Main body of an outdoor four-wheel robot chassis. Datum: centre of the underside; x right, y forward, z up.

- Lid, 445 × 785 mm, underside at z 97. Its seal, set to 2 mm, is 10 mm wide and runs 4 mm inside the lid's edges. Rails welded inside the end walls, flush with the rim, carry it there.
- Axles at z 50. Fixed: right wall y 330.2, left wall y −330.2. Sliding 1 mm toward the middle and 13 mm away: right y −330.2, left y 330.2.
- Each axle unit passes a 57 mm square step with 4.5 mm corner radii through the wall, and has four M6 screws on 76 (y) × 68 mm (z). They draw a 7.94 mm steel doubler, 102 × 81 mm, against the wall's inside, bedded in sealant. It covers the openings, at the sliding axles together with a foam strip against the end wall.
- Floor fasteners, repeated half a turn round: 7.1 mm at (−146, 122), (−146, 188), (−8, 276), (76, 122), (76, 276); 5 mm at x 116.2, y 122.2, 217.2, 288.2, 370.2, and x 166, y 0, ±230.
- Worst wheel load: 613 N up, 490 N sideways, 165 mm below the axle and 111.5 mm outside the wall.
- Rain; 200 a year.

The overhung wheels bend the side walls, so strength there picks the material. I use 1.9 mm S355 in a cold-forming grade, which takes inside bends of one thickness. An estimate puts the wall beside the axle screws close to yield in the worst case, so it needs a strain-gauge test.

Floor, walls and side flanges are one laser-cut blank, folded, with the corners welded and the whole powder coated. That needs no dedicated tooling for 200 a year.

The side flanges turn in 16 mm. Their flat starts 3.8 mm from the outside, so the seal, from 4 to 14 mm, lies wholly on it. The rim stands at 95 mm, 2 mm under the lid. The end walls rise plain and cover the side walls' edges.

Fixed axles get 57.4 mm square windows and 6.6 mm holes. At the sliding axles the windows are 71.4 mm long and the holes become slots with the same 14 mm of travel. Pressed-in fasteners fill every floor hole, which keeps water out; the ten 7.1 mm ones are standoffs threaded right through, so their screws need a nylon patch to seal the threads.

The part in CadQuery (millimetres):

```python
"""Tub. One blank: floor, end walls, and side walls with return flanges. The end walls cover the side walls' edges; the upright corner seams are drawn as welded shut, the reliefs at their feet as open."""

import cadquery as cq

CHAIN_PITCH, CHAIN_LINKS, TEETH = 12.7, 120, 16  # ISO 606 08B
WHEELBASE = (CHAIN_LINKS - TEETH) / 2 * CHAIN_PITCH
TYRE_R = 165
BODY_W, BODY_L, BODY_H = 445, 785, 100
SHEET = 1.9
ALU_SHEET = 3.04
BEND_R = SHEET
CLEAR = {3: 3.4, 3.5: 3.9, 4: 4.5, 5: 5.5, 6: 6.6, 8: 9}  # clearance holes, ISO 273 medium
AXLE_Z = TYRE_R
BELLY_Z = AXLE_Z - BODY_H / 2
DECK_Z = BELLY_Z + BODY_H
LID_Z = DECK_Z - ALU_SHEET
FOAM_SET = 2
TUB_H = LID_Z - FOAM_SET - BELLY_Z
FLANGE = 16
STEP_SQ = 57
STEP_R = 4.5
STEP_PLAY = 0.4
SPIGOT_L = 22
WALL_SCREWS = (76, 68)  # kept two thicknesses from the bends
SHOULDER_L = 3
INNER_BEARING = SHOULDER_L - SPIGOT_L
CLIP_GROOVE_W = 1.3
SLACKEN, TAKE_UP = 1, 13  # 13 mm take up 26 mm of chain: two pitches, or 1.7% of wear
SPROCKET_L = 28
SPROCKET_SPACER_L = 8
CLIP_GROOVE_AT = INNER_BEARING - CLIP_GROOVE_W
SPROCKET_TO = CLIP_GROOVE_AT - SPROCKET_SPACER_L
SPROCKET_FROM = SPROCKET_TO - SPROCKET_L
GUARD_STUDS, GUARD_STUD_X = (-230, 0, 230), 166
COUPLING_HUB_L = 26
COUPLING_GAP = 22
COUPLING_AT = SPROCKET_FROM - COUPLING_HUB_L - COUPLING_GAP / 2
REDUCER_COLLAR_L = 4
MOTOR_FACE = COUPLING_AT - COUPLING_GAP / 2 - COUPLING_HUB_L - REDUCER_COLLAR_L
BRACKET_STUDS = (40, -42, -113, -208)
BRACKET_STUD_OUT = 28
TRAY_SCREWS = [(-146, 122), (-146, 188), (-8, 276), (76, 122), (76, 276)]
STANDOFF_D = {3: 4.2, 5: 7.1}
UP = (True, True, False)


def both_ends(points):
    """Places in the front half, and the same places half a turn round in the rear half."""
    return [(s * x, s * y) for s in (1, -1) for x, y in points]


BRACKET_HOLES = both_ends([(BODY_W / 2 + MOTOR_FACE + BRACKET_STUD_OUT, WHEELBASE / 2 + y) for y in BRACKET_STUDS])
GUARD_HOLES = both_ends([(GUARD_STUD_X, y) for y in GUARD_STUDS])
FLOOR_HOLES = [(both_ends(TRAY_SCREWS), STANDOFF_D[5]), (BRACKET_HOLES + GUARD_HOLES, 5)]


def wall_openings():
    """A side wall's window and four screw holes at each axle, about the middle between the axles; at the idler they are slots."""
    window, travel = STEP_SQ + STEP_PLAY, SLACKEN + TAKE_UP
    height = AXLE_Z - BELLY_Z
    axle = cq.Workplane("YZ", origin=(0, WHEELBASE / 2, height))
    idler = cq.Workplane("YZ", origin=(0, SLACKEN - travel / 2 - WHEELBASE / 2, height))
    return (
        axle.rect(window, window).extrude(BODY_W).edges("|X").fillet(STEP_R)
        .union(axle.rarray(*WALL_SCREWS, 2, 2).circle(CLEAR[6] / 2).extrude(BODY_W))
        .union(idler.rect(window + travel, window).extrude(BODY_W).edges("|X").fillet(STEP_R))
        .union(idler.rarray(*WALL_SCREWS, 2, 2).slot2D(travel + CLEAR[6], CLEAR[6]).extrude(BODY_W))
    )


bend = BEND_R + SHEET

# floor and side walls with their return flanges
side_hollow = (
    cq.Workplane("XY", origin=(0, 0, SHEET))
    .box(BODY_W - 2 * SHEET, BODY_L, TUB_H - 2 * SHEET, centered=UP)
    .edges("|Y").fillet(BEND_R)
)
flange_gap = cq.Workplane("XY", origin=(0, 0, bend)).box(BODY_W - 2 * FLANGE, BODY_L, TUB_H, centered=UP)
tub = (
    cq.Workplane("XY")
    .box(BODY_W, BODY_L - 2 * SHEET, TUB_H, centered=UP)
    .edges("|Y").fillet(bend)
    .cut(side_hollow)
    .cut(flange_gap)
)

# corner reliefs; the corner welds fill them
tub = tub.cut(
    cq.Workplane("XY")
    .pushPoints([(0, -BODY_L / 2), (0, BODY_L / 2)])
    .rect(BODY_W, 2 * bend)
    .extrude(bend)
)

# floor and end walls
end_hollow = (
    cq.Workplane("XY", origin=(0, 0, SHEET))
    .box(BODY_W, BODY_L - 2 * SHEET, TUB_H, centered=UP)
    .faces("<Z").edges("|X").fillet(BEND_R)
)
ends = (
    cq.Workplane("XY")
    .box(BODY_W - 2 * bend, BODY_L, TUB_H, centered=UP)
    .faces("<Z").edges("|X").fillet(bend)
    .cut(end_hollow)
)
end_covers = (
    cq.Workplane("XY", origin=(0, 0, bend))
    .pushPoints([(0, -(BODY_L - SHEET) / 2), (0, (BODY_L - SHEET) / 2)])
    .rect(BODY_W, SHEET)
    .extrude(TUB_H - bend)
)
tub = tub.union(ends).union(end_covers)

openings = wall_openings()
tub = tub.cut(openings).cut(openings.rotate((0, 0, 0), (0, 0, 1), 180))

# pressed-in studs and standoffs fill every hole of the floor
for points, d in FLOOR_HOLES:
    tub = tub.cut(cq.Workplane("XY").pushPoints(points).circle(d / 2).extrude(SHEET))

result = tub
```
